This shaft carries a servo motor's whole rotor. Positions run rearward from the mounting face.

- Output end: plain 19 h6 from -40 to at least -5, M6 centre thread.
- Front bearing: bore 20, 7 to 29.2, pressed on from the front; DIN 471 ring before it.
- Two balance rings and two magnet cores: bore 25, together 43 to 115. Key 8 x 7 x 56, centred at 79.
- Brake hub: bore 22, 118 to 135; key 6 x 6 x 14; DIN 471 ring behind it.
- Rear bearing: bore 17, 171 to 183.
- Encoder hub: bore 12, 193 to 205, held by a central M4 screw.

All but the front bearing and its ring go on from the rear. Cores and hub must have no backlash.

Worst loads: 1,100 N across at -20, 200 N along, 13.7 N m. Bearing centres are 18.1 and 177; speed is 2,700 rpm. Yearly need: 5,000.

Bending peaks at the front bearing: 1,100 x 38.1 = 41.9 N m, which makes 53 MPa on 20 mm. At the front ring's groove, 19 across, it is 44 MPa before the notch effect. Quenched and tempered 42CrMo4 leaves room for that notch and for reversed bending.

The shaft is turned from bar. A 28 mm collar from 29.2 to 43 gives the front bearing and the first balance ring their shoulders. Behind it the seats fall from 25 to 22, 17 and 12, so each piece slides freely past the smaller seats to its own.

Seats are ground between centres. The rotor seat is 0.03 over its bore and the hub seat 0.02, so press fits carry the torque without play. The encoder's stub is 0.02 under, to slip. Reliefs 1.5 wide let the wheel run out at the ground shoulders.

Both keyways lie in line, so one setup mills them.

The part in build123d (millimetres):

```python
"""Shaft."""

from math import radians, tan
from build123d import *

PITCH = {2.5: 0.45, 3: 0.5, 4: 0.7, 5: 0.8, 6: 1}
TAP_DRILL = {d: d - pitch for d, pitch in PITCH.items()}
DRILL_POINT, DRILL_OVERRUN = 140, 3  # degrees; pitches past a blind thread
LEAD_IN = 0.5
FRONT_BEARING = (20, 52, 22.2)
FRONT_BEARING_Z = 7
FRONT_BEARING_END = FRONT_BEARING_Z + FRONT_BEARING[2]
REAR_BEARING = (17, 40, 12)
REAR_BEARING_Z = 171
SHAFT_RING = (19, 1.3, 1.2)
SHEETS = 128
SHEET_T = 0.5
STACK_Z = 47
STACK = SHEETS * SHEET_T
STACK_END = STACK_Z + STACK
STACK_MID = STACK_Z + STACK / 2
CORE_BORE = 25
BALANCE_T = 4
ROTOR_KEY, ROTOR_KEY_DEPTH = (8, 7, 56), 4  # DIN 6885 A
HUB_KEY = (6, 6, 14)
HUB_KEY_DEPTH = 3.5
PRESS_FIT, HUB_FIT, BEARING_FIT, SLIP_FIT = 0.03, 0.02, 0.01, 0.02
BRAKE_HUB_BORE = 22
BRAKE_HUB_L = 17
BRAKE_HUB_Z = 118
BRAKE_HUB_END, HUB_RING = BRAKE_HUB_Z + BRAKE_HUB_L, (21, 1.3, 1.2)  # DIN 471
SHAFT_D, SHAFT_TIP, SHAFT_SHOULDER, TIP_CHAMFER = 19, -40, -2, 0.8
CENTRE_D, CENTRE_THREAD = 9.6, 16
COLLAR_D, WAIST_D, NECK_D, STUB_D, STUB_Z, SHAFT_END = 28, 24.6, 21.6, 12, 185, 205
STUB_CENTRE_D, STUB_THREAD = 6.7, 10.5
ROTOR_Z, ROTOR_END = STACK_Z - BALANCE_T, STACK_END + BALANCE_T
SHAFT_STEPS = [  # each diameter, where it ends, and whether it is ground
    (SHAFT_D, SHAFT_SHOULDER, True),
    (FRONT_BEARING[0] + BEARING_FIT, FRONT_BEARING_END, True),
    (COLLAR_D, ROTOR_Z, False),
    (CORE_BORE + PRESS_FIT, ROTOR_END + 1, True),
    (WAIST_D, BRAKE_HUB_Z, False),
    (BRAKE_HUB_BORE + HUB_FIT, BRAKE_HUB_END + 4, True),
    (NECK_D, REAR_BEARING_Z, False),
    (REAR_BEARING[0] + BEARING_FIT, STUB_Z, True),
    (STUB_D - SLIP_FIT, SHAFT_END, True),
]
RELIEF_W, RELIEF_DEPTH = 1.5, 0.15
KEYWAYS = [(ROTOR_KEY, CORE_BORE / 2 - ROTOR_KEY_DEPTH, STACK_MID),  # key, floor, middle
           (HUB_KEY, BRAKE_HUB_BORE / 2 - HUB_KEY_DEPTH, BRAKE_HUB_Z + BRAKE_HUB_L / 2)]


def lean(height, angle):
    return height * tan(radians(angle))


def half_section(*points):
    """Points (radius, z), as a sketch to revolve about Z."""
    with BuildSketch(Plane.XZ) as section:
        with BuildLine():
            Polyline(*points, close=True)
        make_face()
    return section.sketch


def annulus(outside, bore, z=0):
    with BuildSketch(Plane.XY.offset(z)) as ring:
        Circle(outside / 2)
        if bore:
            Circle(bore / 2, mode=Mode.SUBTRACT)
    return ring.sketch


def drill_depth(d, thread):
    return thread + DRILL_OVERRUN * PITCH[d]


def tapped_hole(d, thread):
    """A blind tapped hole, from z = 0 downward."""
    core, deep = TAP_DRILL[d] / 2, drill_depth(d, thread)
    with BuildPart() as hole:
        revolve(half_section((0, 0), (d / 2, 0), (d / 2, -thread), (core, -thread), (core, -deep),
                             (0, -deep - lean(core, 90 - DRILL_POINT / 2))), Axis.Z)
    return hole.part


def front_plane(z):
    """A plane across the shaft that faces the shaft's tip."""
    return Plane((0, 0, z), x_dir=(1, 0, 0), z_dir=(0, 0, -1))


def top_plane(y, z):
    """A plane that faces up, with its origin over the shaft."""
    return Plane((0, y, z), x_dir=(1, 0, 0), z_dir=(0, 1, 0))


def shaft_contour():
    """Points (radius, z) from tip to stub. Each step has a lead-in on its larger diameter."""
    points = [(SHAFT_D / 2 - TIP_CHAMFER, SHAFT_TIP), (SHAFT_D / 2, SHAFT_TIP + TIP_CHAMFER)]
    for (d, z, _), (next_d, _, _) in zip(SHAFT_STEPS, SHAFT_STEPS[1:]):
        r, next_r = d / 2, next_d / 2
        if abs(next_r - r) < 0.3:
            points += [(r, z - 1), (next_r, z)]
        elif next_r > r:
            points += [(r, z), (next_r - min(0.3, (next_r - r) / 4), z), (next_r, z + LEAD_IN)]
        else:
            points += [(r, z - LEAD_IN), (r - 0.3, z), (next_r, z)]
    return points + [(next_r, SHAFT_END - LEAD_IN), (next_r - LEAD_IN, SHAFT_END)]


def shaft_reliefs():
    """(diameter, from, to) of the relief where a ground seat meets its shoulder."""
    reliefs = []
    for (d, z, ground), (next_d, _, next_ground) in zip(SHAFT_STEPS, SHAFT_STEPS[1:]):
        if ground and d < next_d:
            reliefs.append((d - 2 * RELIEF_DEPTH, z - RELIEF_W, z))
        if next_ground and next_d < d:
            reliefs.append((next_d - 2 * RELIEF_DEPTH, z, z + RELIEF_W))
    return reliefs


with BuildPart() as shaft:
    revolve(half_section((0, SHAFT_TIP), *shaft_contour(), (0, SHAFT_END)), Axis.Z)
    extrude(annulus(COLLAR_D, SHAFT_RING[0], FRONT_BEARING_Z), -SHAFT_RING[1], mode=Mode.SUBTRACT)
    extrude(annulus(COLLAR_D, HUB_RING[0], BRAKE_HUB_END), HUB_RING[1], mode=Mode.SUBTRACT)
    for d, start, end in shaft_reliefs():
        extrude(annulus(COLLAR_D, d, start), end - start, mode=Mode.SUBTRACT)
    for end, d, thread, centre in ((front_plane(SHAFT_TIP), 6, CENTRE_THREAD, CENTRE_D),
                                   (Plane.XY.offset(SHAFT_END), 4, STUB_THREAD, STUB_CENTRE_D)):
        with Locations(end):
            add(tapped_hole(d, thread), mode=Mode.SUBTRACT)
            Cone(0, centre / 2, lean(centre / 2, 60), align=(Align.CENTER, Align.CENTER, Align.MAX), mode=Mode.SUBTRACT)
    for (width, height, length), floor, middle in KEYWAYS:
        with BuildSketch(top_plane(floor, middle)):
            SlotOverall(length, width, rotation=90)
        extrude(amount=height, mode=Mode.SUBTRACT)

result = shaft.part
```
